We need one beam that serves both axles of a small four-wheeled robot: the front one is fixed, the rear one rocks 2 degrees each way on a lengthwise pin. Datum is the axle line at mid-vehicle: x lengthwise, y along the axle, z up.
- Two drive blocks, 50 mm wide with tops at z 25, have M5 threads from above at x ±17, y ±170 and ±192.
- A 6 mm tool path from above is needed at (8.3, 158), (-8.3, 178), (-8.3, -158) and (8.3, -178).
- Motor plugs meet at y 0. A finger and thumb must reach them from above.
- The pin's bushes are 18 mm across, at y 0, z -18.
- Front cross members stand 66 mm apart, with M5 screws at y ±125, z -20 and 12.
- The floor sheet lies at z -41, out to y ±149.

Each wheel, at y ±250, pushes up 100 N, with 57 N of side thrust 76 mm below the axle. Indoors, 20 a year.

The drives hang from a flat top and the pin needs two webs in line, so the beam is a channel of 3 mm 5052 aluminium, laser-cut and folded. It is 66 mm wide outside, to fit the cross members, and 400 mm long. That leaves 5 mm on each side of a block.

The webs end at z -32. At 2 degrees of rock they still clear the floor's edge by about 3.8 mm.

Access to the plugs takes a 54 x 60 mm window, the full flat of the top. It is milled after folding, because a cut that ends on the bend lines would distort on the brake. The bush seats are reamed in line afterwards too.

The weakest section is at the middle, where the window and the bush holes leave about 1,800 mm³ of section modulus. The moment is 100 N x 250 mm plus 57 N x 76 mm, or 29 N m: about 16 MPa. Both axles can use the same piece, since it has the holes for screws and for bushes.

The model, in CadQuery:

```python
"""Axle beam. Origin on the axle. The front one is bolted between its cross members, the rear one rocks on the pin."""

import cadquery as cq

WHEEL_R = 76
THICK = 3
CLEAR = {3: 3.4, 4: 4.5, 5: 5.5, 6: 6.6}  # ISO 273 clearance holes
MOTOR_FACE = 144
FLANGE_T = 6
REGISTER_H = 2
BLOCK_FACE = MOTOR_FACE + FLANGE_T
BLOCK_W = 50
BLOCK_BOLT_X, BLOCK_BOLT_AT = 17, (170, 192)
COUPLING_HUB = 10
COUPLING_GAP = 10
COUPLING_AT = BLOCK_FACE + REGISTER_H + 1
COUPLING_L = 2 * COUPLING_HUB + COUPLING_GAP
CLAMP_X = 8.3
KEY_HOLES = [(-CLAMP_X, COUPLING_AT + COUPLING_HUB / 2), (CLAMP_X, COUPLING_AT + COUPLING_L - COUPLING_HUB / 2)]
KEY_HOLE_D = 6
CLINCH = {3: (4.2, 6.3, 1.5), 4: (5.4, 7.9, 2), 5: (6.4, 8.7, 2)}  # shank, body and height of the clinch nuts
SHEET_CORNER = 4
BEAM_L, BEAM_HALF, BEAM_DROP = 400, 33, 32
BEAM_TOP = BLOCK_W / 2 + THICK
BEAM_WINDOW, BEAM_WINDOW_R = (2 * BEAM_HALF - 4 * THICK, 60), 10  # the whole flat of its top, for finger and thumb to reach the motor plugs; laden and under side thrust, the webs bear 16 MPa there
BEAM_BOLT_Y, BEAM_BOLT_Z = 125, (-20, 12)  # from the axle
PIVOT_Z = 58
PIVOT_BUSH_D = 18
BLOCK_BOLTS = [(side * BLOCK_BOLT_X, at) for at in BLOCK_BOLT_AT for side in (-1, 1)]

BEAM_BOLTS = [(side * BEAM_BOLT_Y, z) for side in (-1, 1) for z in BEAM_BOLT_Z]
BEAM_KEY_HOLES = [(-side * x, side * at) for side in (-1, 1) for x, at in KEY_HOLES]


def bent_block(half, top, r):
    """A block as long as the beam, from its lower edge up, with its two upper long edges rounded."""
    return (
        cq.Workplane("XY", origin=(0, 0, -BEAM_DROP))
        .box(2 * half, BEAM_L, top + BEAM_DROP, centered=(True, True, False))
        .edges("|Y and >Z")
        .fillet(r)
    )


beam = (
    bent_block(BEAM_HALF, BEAM_TOP, 2 * THICK)
    .cut(bent_block(BEAM_HALF - THICK, BEAM_TOP - THICK, THICK))
    .edges("|X and <Z")
    .fillet(SHEET_CORNER)
)

block_bolts = (
    cq.Workplane("XY")
    .pushPoints([(x, side * at) for x, at in BLOCK_BOLTS for side in (-1, 1)])
    .circle(CLEAR[5] / 2)
    .extrude(BEAM_TOP)
)
key_holes = cq.Workplane("XY").pushPoints(BEAM_KEY_HOLES).circle(KEY_HOLE_D / 2).extrude(BEAM_TOP)
window = cq.Workplane("XY").rect(*BEAM_WINDOW).extrude(BEAM_TOP).edges("|Z").fillet(BEAM_WINDOW_R)
beam = beam.cut(block_bolts).cut(key_holes).cut(window)

pivot = cq.Workplane("YZ").center(0, PIVOT_Z - WHEEL_R).circle(PIVOT_BUSH_D / 2).extrude(BEAM_HALF, both=True)
beam_bolts = cq.Workplane("YZ").pushPoints(BEAM_BOLTS).circle(CLINCH[5][0] / 2).extrude(BEAM_HALF, both=True)
beam = beam.cut(pivot).cut(beam_bolts)

result = beam
```
